Background: a potato is pushed through a square grid of thin blades. This is the upright blade; seven are used per machine, 210,000 a year. Seven level blades of 0.5 mm cross it at 9.5 mm pitch. They will be notched to suit, and pass their load to it at the crossings.

Requirements, measured from the face on which the blade's back rests:
- The face surrounds an 81 mm window; the blade's ends bear on it at each side.
- 89 mm of length is free between end walls.
- A retaining ring lies 9 mm above the face over the outer ends. Within the middle 84 mm, up to 12.1 mm of height is free.
- Side slots that locate the ends are 0.8 mm wide.
- Worst load: 120 N toward the face, spread over the middle 60 mm.
- It must cut raw potato cleanly and survive salt, starch and washing.

A thin blade cuts with little force, so the strength has to come from depth. I use 0.5 mm strip of 420 stainless, stamped, hardened to about 50 HRC and then ground. It holds an edge and resists the washing.

The blade is 88.6 mm long and 12 mm deep over an 83 mm edge, with lower ends 8.9 mm high that fit under the ring. Both sides are bevelled at 10° to a 0.05 mm land.

The crossings decide the rest. The load compresses the edge side and stretches the back, so the notches open at the edge and are only 3.7 mm deep, which leaves 8.3 mm whole. The bending moment is 120 × 81 / 4 − 120 × 60 / 8 = 1,530 N·mm. On 0.5 × 8.3² / 6 = 5.74 mm³ that is 270 MPa before the notch roots raise it; equal half-laps would leave 6 mm and give 510. The notches are 0.6 mm wide with round roots.

The model, in FreeCAD:

```python
"""Upright blade. Notched only where the cut compresses it."""

from math import radians, tan
import FreeCAD as App
import Part
from FreeCAD import Vector

CART_FACE = 2
CART_SEAT = 11
PITCH, BLADES, BLADE_T = 9.5, 7, 0.5
BLADE_L, BLADE_H, EDGE_L, BLADE_R, SLOT_W, BEVEL, LAND = 88.6, 12, 83, 0.5, 0.6, 10, 0.05
UPRIGHT_ROOT, RIDE = 8.3, 0.1  # the upright blades carry the cut on this depth of steel; the level ones ride on them, just off the frame
TANG_H = CART_SEAT - CART_FACE - RIDE  # the retainer lies on the level blades' tangs, and so holds the whole grid down


def slope(angle):
    return tan(radians(angle))


mouth = BLADE_H
root = UPRIGHT_ROOT

bevel = (BLADE_T - LAND) / 2 / slope(BEVEL)
outline = [
    (-BLADE_L / 2, 0),
    (BLADE_L / 2, 0),
    (BLADE_L / 2, TANG_H),
    (EDGE_L / 2, TANG_H),
    (EDGE_L / 2, BLADE_H),
    (-EDGE_L / 2, BLADE_H),
    (-EDGE_L / 2, TANG_H),
    (-BLADE_L / 2, TANG_H),
    (-BLADE_L / 2, 0),
]
strip = Part.Face(Part.makePolygon([Vector(x, y, -BLADE_T / 2) for x, y in outline]))
strip = strip.extrude(Vector(0, 0, BLADE_T))
strip = strip.makeFillet(BLADE_R, [e for e in strip.Edges if e.BoundBox.ZLength > BLADE_T / 2])

slots = []
for i in range(BLADES):
    x = (i - (BLADES - 1) / 2) * PITCH
    left, right = x - SLOT_W / 2, x + SLOT_W / 2
    shoulder, top = root + SLOT_W / 2, mouth + SLOT_W
    start = Vector(left, shoulder, -BLADE_T)
    end = Vector(right, shoulder, -BLADE_T)
    arc = Part.Arc(start, Vector(x, root, -BLADE_T), end).toShape()
    sides = Part.makePolygon([end, Vector(right, top, -BLADE_T), Vector(left, top, -BLADE_T), start])
    slots.append(Part.Face(Part.Wire([arc] + sides.Edges)).extrude(Vector(0, 0, 2 * BLADE_T)))

ground = Part.Face(
    Part.makePolygon(
        [
            Vector(-BLADE_L / 2, BLADE_H - bevel, BLADE_T / 2),
            Vector(-BLADE_L / 2, BLADE_H, LAND / 2),
            Vector(-BLADE_L / 2, BLADE_H, BLADE_T / 2),
            Vector(-BLADE_L / 2, BLADE_H - bevel, BLADE_T / 2),
        ]
    )
).extrude(Vector(BLADE_L, 0, 0))
strip = strip.cut(slots).cut(ground).cut(ground.mirror(Vector(0, 0, 0), Vector(0, 0, 1)))  # ground from both sides

result = strip.removeSplitter()
Part.show(result)
```
